Three motor shafts leave the watertight box of a pool robot. This part holds the seals round one of them. Distances run outward from the box wall's outer face.

- Shaft: 8 mm, at 130 rpm in two places and up to 4,300 rpm in the third.
- Seals: two lip seals, 8 x 16 x 5, one behind the other, concentric with the shaft.
- Wall bore: 20.3 mm, with six crush ribs that leave 19.94. The motor's spigot fills it from 1.5 mm inward.
- Collar on the wall: 36 mm inside, 42 outside, ending at 8 mm. Four holes for 2.9 mm screws on a 47 mm circle.
- An O-ring, 37 x 2, seals on the collar's end.
- Four screw heads, 5.6 across and 2.4 high, stand on a 28 mm circle.
- A turning pinion starts at 14 mm.
- Fresh, chlorinated or salt water at 0.3 bar.
- 90,000 a year.

The seals must run true to the shaft, so the carrier centres in the same bore as the motor. Its 20 mm nose goes 1.2 mm into the wall and bites 0.03 mm into each crush rib.

I mould it in acetal, which holds its size in water. The seal seat tapers from 15.94 to 15.76 mm, which serves as draft and press fit together. Water pushes the seals inward with 0.03 N/mm² x 151 mm² = 4.5 N, and the press fit has to hold that. A chamfer leads them in from the nose, up to a shoulder at the outer end.

The tube round them is at most 21.1 mm across, so it passes inside the motor's screw heads. The flange is 3.5 mm thick, with four ears for the screws. Its groove is 1.55 mm deep and squeezes the O-ring by 0.45 mm, or 22 %. The carrier ends at 12.5 mm, clear of the pinion.

The part in build123d (millimetres):

```python
"""Seal carrier."""

import math
from build123d import *

def sin(degrees):
    return math.sin(math.radians(degrees))


def cos(degrees):
    return math.cos(math.radians(degrees))


CLEAR = {2.9: 3.2, 3.5: 3.9, 4.2: 4.6, 3: 3.4, 4: 4.5, 5: 5.5}
SHAFT_D = 8
SPIGOT_D = 20
NOSE_H = 1.2
COLLAR_D, COLLAR_H, CARRIER_PCD, CARRIER_T, SEAL_D, SEAL_H, ORING = 42, 8, 47, 3.5, 16, 5, (37, 2)


def outline(steps, place=Vector):
    """A face through these corners; a pair of points is an arc through the first to the second."""
    edges, last = [], place(*steps[0])
    for step in [*steps[1:], steps[0]]:
        ends = [place(*p) for p in step] if isinstance(step[0], tuple) else [place(*step)]
        if (ends[-1] - last).length > 1e-6:
            edges.append(Edge.make_three_point_arc(last, *ends) if len(ends) == 2 else Edge.make_line(last, *ends))
        last = ends[-1]
    return Face(Wire(edges))


def section(steps):
    """Half a section, in radius and height, to revolve."""
    return outline(steps, lambda r, z: Vector(r, 0, z))


def polar(r, angle, centre=(0, 0)):
    return centre[0] + r * cos(angle), centre[1] + r * sin(angle)


def four(pcd):
    return [polar(pcd / 2, 45 + 90 * k) for k in range(4)]


top, groove, seat = COLLAR_H + CARRIER_T, (ORING[0] + ORING[1]) / 2, SEAL_D / 2 - 0.03
with BuildPart() as carrier:
    with BuildSketch(Plane.XY.offset(COLLAR_H)):
        Circle(COLLAR_D / 2 + 1.5)
        with Locations(*four(CARRIER_PCD)):
            Circle(4)
            Circle(CLEAR[2.9] / 2, mode=Mode.SUBTRACT)
    extrude(amount=CARRIER_T)
    revolve(section([(0, -NOSE_H), (SPIGOT_D / 2 - 0.3, -NOSE_H), (SPIGOT_D / 2, 0.3 - NOSE_H), (SPIGOT_D / 2, 0.3), (seat + 2.4, 0.3), (seat + 2.6, COLLAR_H),
                     (COLLAR_D / 2 - 5.2, COLLAR_H), (COLLAR_D / 2 - 5, COLLAR_H - 2.5), (COLLAR_D / 2 - 3.6, COLLAR_H - 2.5), (COLLAR_D / 2 - 3.1, COLLAR_H - 2),
                     (COLLAR_D / 2 - 3.1, top), (seat + 1, top), (seat, top + 1), (0, top + 1)]), Axis.Z)
    revolve(section([(groove - 1.45, COLLAR_H), (groove + 1.35, COLLAR_H), (groove + 1.35, COLLAR_H + 1.55), (groove - 1.45, COLLAR_H + 1.55)]), Axis.Z, mode=Mode.SUBTRACT)
    revolve(section([(0, -NOSE_H), (seat + 0.6, -NOSE_H), (seat, 0.8 - NOSE_H), (seat - 0.09, 0.4 + 2 * SEAL_H), (SHAFT_D / 2 + 0.6, 0.4 + 2 * SEAL_H), (SHAFT_D / 2 + 0.6, 20), (0, 20)]), Axis.Z, mode=Mode.SUBTRACT)

result = carrier.part
```
